One corner upright of a light sensor rack on wheels.

- Datum: the rack's outer corner edge, here the front one at the right, seen from the front; heights are above the ground. The rack runs from 25 to 830 mm.
- Front face, distances from the corner: lower rail at 14 mm, heights 38 and 87; shelf tie at 12 mm, height 681; top rail at 12 mm, height 821; accessories at 14 mm, heights 130 and 180. All take 4 mm rivets.
- Side face, 16 mm from the corner: motor rail outside at heights 38 and 87; shelf ledges inside at 230 and 689. Also 4 mm rivets.
- The top rail also rests on the post's upper end.
- Shelf edges lie 4 mm inside both outer faces.
- Load: a sideways push of 38 N at 835 mm tips the loaded robot, and less does it forward or back, so the rack never sees more. The rack is held fast up to 100 mm.
- Indoors; 20 a year.

Two faces at right angles, both with rivets, call for an angle. I saw 30 x 30 x 2 mm angle of 6063-T6 to 805 mm and drill ten 4.2 mm holes: six in the front leg, four in the side leg. No folding is needed, and the cut end is square, so the top rail sits on it and its rivet doesn't carry the weight.

The 2 mm legs leave 2 mm beside the shelf edges. With 30 mm legs, every hole's centre keeps at least 14 mm from the free edge.

Even if one post took the whole push, it would bend with 38 N × 735 mm = 28 N·m. The section has about 440 mm³ at a rivet hole, so that makes 64 MPa. Shared by four posts, the top moves about 2 mm. The post is anodised.

The part in OpenSCAD (millimetres):

```openscad
// Rack post right.
//
// The origin is on the ground under the rack's middle, front toward -y; the outer corner edge stands at x = 145, y = -198.

$fn = 96;

SHEET = 2;
RIVET_HOLE = 4.2;

// over the posts
RACK_X = 145;
RACK_Y = 198;
RACK_Z = 25;
RACK_TOP = 830;
RACK_ANGLE = 30;

FLOOR_Z = 100;
LEDGE_Z = [241, 700];
SHELF_RAIL_Z = [662, 700];
RAIL_ROWS = [RACK_Z + 13, FLOOR_Z - 13];

eps = 0.1;

module rivet_hole() {
    translate([0, 0, -eps])
        cylinder(d = RIVET_HOLE, h = SHEET + 2 * eps);
}

// Holes through the front leg
module on_end(x, heights) {
    for (z = heights)
        translate([x, -RACK_Y + SHEET, z])
            rotate([90, 0, 0])
                rivet_hole();
}

// Holes through the side leg
module on_side(y, heights) {
    for (z = heights)
        translate([RACK_X - SHEET, y, z])
            rotate([0, 90, 0])
                rivet_hole();
}

// Equal angle, 2 mm thick: its heel at the origin, its legs along +x and +y.
module angle_bar(leg, length) {
    linear_extrude(height = length)
        polygon([
            [0, 0], [leg, 0], [leg, SHEET],
            [SHEET, SHEET], [SHEET, leg], [0, leg]
        ]);
}

difference() {
    translate([RACK_X, -RACK_Y, RACK_Z])
        mirror([1, 0, 0])
            angle_bar(RACK_ANGLE, RACK_TOP - RACK_Z);

    // Corner rivets
    on_end(131, RAIL_ROWS);

    // Side rivets
    on_side(-182, RAIL_ROWS);

    // Ledge rivets
    on_side(-182, [for (z = LEDGE_Z) z - 11]);

    // Rail rivets
    on_end(133, [(SHELF_RAIL_Z[0] + SHELF_RAIL_Z[1]) / 2, RACK_TOP - 9]);

    // Spare holes
    on_end(131, [130, 180]);
}
```
